Six leads in a 12.5 mm sleeve leave a moving beam, hang in a slack loop behind it and run back along the table. Please design the bracket that starts the loop.

Measured from the table, the beam's rear face has two T-slots for M4 nuts, at 87.5 and 107.5. The sleeve must leave level, pointing straight back, held 52 mm behind that face with its centre 127.25 up; the loop then has a radius of 60 mm. A bought clip holds it: its M4 hole is 12 mm to the left of the sleeve's centre and 6 mm to the left of the bracket's middle, and its foot lies 7.25 below the sleeve's centre. The M4 screw comes from above, and a nut beneath would be hard to reach.

An upright ends 14 mm to the left of the bracket's middle. The load is the sleeve's weight and its gentle pull, repeated at every stroke. 300 a year.

The clip's foot fixes the shelf: 127.25 − 7.25 puts its top 120 mm above the table. A plain angle does the rest, cut by laser from 2 mm S235, bent once and zinc plated. At 300 a year that needs no tool of its own.

The shelf reaches 60 mm back, 8 mm past the clip's hole. That hole is tapped M4 in the sheet, so no nut is needed underneath; the load is only the sleeve.

The leg hangs down 39 mm, far enough to use both slots. Two screws 20 mm apart keep the bracket from turning as the loop tugs at it, which one wouldn't. Width is 24 mm, which leaves 2 mm to the upright. The inside bend radius is 2 mm, equal to the sheet.

The model, in CadQuery:

```python
"""Loop bracket. A shelf behind the beam, which starts the slack loop level and high above the table.
The origin is on the beam's rear face, in the middle of the bracket's width and level with the shelf's top, 120 above the table. x points right, y back and z up."""

import cadquery as cq

CLEAR = {3: 3.4, 4: 4.5, 5: 5.5}
SLOT_X = 10
SHEET_T, BEND_R = 2, 2
BEAM_Z = 97.5
CABLE_CLIP_AT = (-6, 52)
SHELF_Z = 120
SHELF_W = 24
SHELF_REACH = 60
SHELF_LEG = 39
BEAM_ROWS = [BEAM_Z + side * SLOT_X for side in (-1, 1)]
SHELF_HOLES = [(0, z - SHELF_Z) for z in BEAM_ROWS]


def angle(reach, leg, width):
    """A bent angle with its outer corner at the origin."""
    return (
        cq.Workplane("YZ")
        .polyline([
            (0, 0),
            (reach, 0),
            (reach, -SHEET_T),
            (SHEET_T, -SHEET_T),
            (SHEET_T, -leg),
            (0, -leg),
        ])
        .close()
        .extrude(width / 2, both=True)
        .edges("|X")
        .edges(cq.selectors.NearestToPointSelector((0, SHEET_T, -SHEET_T)))
        .fillet(BEND_R)
        .edges("|X")
        .edges(cq.selectors.NearestToPointSelector((0, 0, 0)))
        .fillet(BEND_R + SHEET_T)
    )


bracket = (
    angle(SHELF_REACH, SHELF_LEG, SHELF_W)
    .copyWorkplane(cq.Workplane("XY"))
    .pushPoints([CABLE_CLIP_AT])
    .circle(4 / 2)
    .cutBlind(-SHEET_T)
    .copyWorkplane(cq.Workplane("XZ"))
    .pushPoints(SHELF_HOLES)
    .circle(CLEAR[4] / 2)
    .cutBlind(-SHEET_T)
)

result = bracket
```
